Camera foot for a tank crawler, 40 a year. It turns with the pan spindle and carries the servo that tilts the camera.

Origin on the pan axis at the foot's underside, front toward −x.

Below: the spindle is 24.9 mm in diameter and reaches up to z = 14. On its rear side it has a flat, 11.8 mm from the axis, between z = 5 and 11. The foot is sunk 2.5 mm into a recess of the lid, 64.8 mm across, and turns there without touching its edge.

Above: the servo stands on the foot at z = 21, with a base 28.5 mm along x and 34 mm along y. It has M2.5 threads, 5 mm deep, at (±8, ±6), and these can be reached only from underneath.

The camera weighs about 1 kg, 92 mm above the servo's base, and on an upright wall it hangs sideways. It tilts up to 80° upward, and its rear edge then comes down behind the foot: a rounding of 10 mm radius about x = 39.8, z = 14.5. The foot gets washed down, and must come off the spindle with a hand tool.

A washed-down part that sits close to the lid's edge is best made of something that neither corrodes nor scratches. The sideways load is small, 9.8 N × (92 + 21) mm = 1.1 N m at the foot's underside, so acetal will do. It is turned from bar, then drilled and milled.

Outside it narrows from 64 mm at the bottom, which leaves 0.4 mm of gap in the recess, to 47 mm at the top. The servo's base measures 44.4 mm over its corners, so it just stands on that. The slope also clears the rear edge of the tilted camera, by 1.4 mm. The front has a slightly leaning flat.

The bore is 24.96 mm and 14 mm deep, a close slide on the spindle. Above it remains a 7 mm roof. The servo's screws go up through it, with their heads sunk 3 mm so that they clear the spindle's end. That leaves 4 mm of plastic under each head.

An M4 set screw from behind, at z = 8, presses on the spindle's flat. About 11 mm of its thread holds in the plastic.

The part in CadQuery (millimetres):

```python
"""Foot."""

import cadquery as cq

CLEAR = {2: 2.4, 2.5: 2.9, 3: 3.4, 4: 4.5, 5: 5.5, 6: 6.6}
LEAD_IN = 0.4
SERVO_DEPTH = 34
SERVO_FOOT_HOLES = [(x, z) for x in (-8, 8) for z in (-11, -23)]
FOOT_D = 64
FOOT_TOP_D = 47
FOOT_H = 21
FOOT_BAND = 5
FOOT_FLAT, FOOT_LEAN = 27.5, 6
FOOT_SOCKET = 14
FOOT_SCREW_Z = 8
SPINDLE_D = 24.9


def section(*points):
    """The half section of a round piece, in (radius, z); a third number breaks that corner."""
    outline = [point[:2] for point in points]
    sketch = cq.Sketch().polygon(outline + outline[:1])
    for r, z, *broken in points:
        if broken:
            corner = cq.selectors.NearestToPointSelector((r, z, 0))
            sketch = sketch.reset().vertices(corner).chamfer(broken[0])
    return sketch.reset()


TILT_SCREWS = [(x, z + SERVO_DEPTH / 2) for x, z in SERVO_FOOT_HOLES]

bore = SPINDLE_D / 2 + 0.03
screws = cq.Workplane(cq.Plane((0, 0, FOOT_SOCKET), (1, 0, 0), (0, 0, -1)))
rear = cq.Workplane("YZ", origin=(FOOT_D / 2, 0, FOOT_SCREW_Z))
flat = (
    cq.Workplane("XY")
    .box(20, FOOT_D, 3 * FOOT_H)
    .translate((-10, 0, 0))
    .rotate((0, 0, 0), (0, 1, 0), FOOT_LEAN)
    .translate((-FOOT_FLAT, 0, 0))
)

result = (
    cq.Workplane("XZ")
    .placeSketch(section((bore, 0, LEAD_IN), (FOOT_D / 2, 0), (FOOT_D / 2, FOOT_BAND), (FOOT_TOP_D / 2, FOOT_H, 0.8), (0, FOOT_H), (0, FOOT_SOCKET), (bore, FOOT_SOCKET)))
    .revolve(360, (0, 0, 0), (0, 1, 0))
    .cut(flat)
    .copyWorkplane(screws)
    .pushPoints(TILT_SCREWS)
    .cboreHole(CLEAR[2.5], 4.8, 3, depth=FOOT_H - FOOT_SOCKET)
    .copyWorkplane(rear)
    .pushPoints([(0, 0)])
    .cboreHole(4, 5, 7, depth=FOOT_D / 2)  # set screw
)
```
